- Job: the fixed end stop of a robot's base axis. A pin on the turning part strikes it from either side.
- Datum: the vertical base axis. The stop lies level and radial.
- Mount: a cast-iron boss from radius 210 to 260 mm, with a Ø36 through bore. Its outer face has two M6 threads, 25 mm to each side of the bore.
- Striking pin: vertical, Ø24, centred on radius 165. Inside the boss there are 26 mm free to each side of the stop's axis; the turning part lies 20 mm above that axis and inside radius 128.
- Load: the drive's peak of 1,900 N m, often, without lasting bend.
- Crash: absorb about 160 J by yielding, without breaking.
- Must be changed from outside, with the robot standing.
- Dust and spray. 200 a year.

The pin touches at radius 163.2, so the peak torque gives 1,900 / 0.1632 = 11.6 kN, 47 mm inside the boss. A Ø24 nose then sees 11,600 × 47 / 1,357 = 402 MPa. C45 bears that only if quenched and tempered after rough turning, at about 430 MPa yield.

The same nose should be what gives way in a crash. It bends fully at 430 × 2,304 / 47 = 21 kN, and takes 160 J in about 8 mm, inside the 14 mm free beside it. A bent nose may jam in the Ø36 bore; that must be tested.

The bolt is turned in one piece. A Ø35.84 shank fills the 50 mm boss and carries the bending moment, and a small cone softens the step to the nose. The nose ends at radius 155, safely past the pin's centre. The Ø62 × 8 head takes two M6 screws, which only keep the bolt from sliding out.

The part in FreeCAD (millimetres):

```python
"""Stop bolt. Z runs along it, away from the base axis; z = 0 is the head's seat on the boss, at radius 260."""

import math
import FreeCAD as App
import Part
from FreeCAD import Vector


def chamfered(profile):
    """Corners (d, z) or (d, z, chamfer) of a turned section, with each chamfer drawn out as two corners."""
    out = []
    for k, (d, z, *size) in enumerate(profile):
        for other in (profile[k - 1], profile[(k + 1) % len(profile)]) if size else ():
            step = size[0] / math.hypot((other[0] - d) / 2, other[1] - z)
            out.append((d + (other[0] - d) * step, z + (other[1] - z) * step))
        out += [] if size else [(d, z)]
    return out


def half_section(profile):
    """The face of a turned piece, from corners (diameter, z)."""
    points = [Vector(d / 2, 0, z) for d, z in chamfered(profile)]
    return Part.Face(Part.makePolygon(points + points[:1]))


CLEARANCE = {3: 3.4, 4: 4.5, 5: 5.5, 6: 6.6, 8: 9, 10: 11}
PILOT_PLAY = 0.16

STOP_RADIUS = 165
STOP_D = 24
STOP_SHANK = 36
STOP_BOSS = (210, 260)
STOP_SCREWS = [(25, 0), (-25, 0)]
STOP_BOLT = [(0, STOP_RADIUS - 10 - STOP_BOSS[1]), (STOP_D, STOP_RADIUS - 10 - STOP_BOSS[1], 1), (STOP_D, STOP_BOSS[0] - STOP_BOSS[1], 1.5), (STOP_SHANK - PILOT_PLAY, STOP_BOSS[0] - STOP_BOSS[1], 1),
             (STOP_SHANK - PILOT_PLAY, 0), (62, 0, 0.5), (62, 8, 0.5), (0, 8)]
STOP_BOLT_WORK = [Part.makeCylinder(CLEARANCE[6] / 2, 8, Vector(x, y, 0)) for x, y in STOP_SCREWS]

piece = half_section(STOP_BOLT).revolve(Vector(0, 0, 0), Vector(0, 0, 1), 360)
piece = piece.cut(STOP_BOLT_WORK)

result = piece
Part.show(result)
```
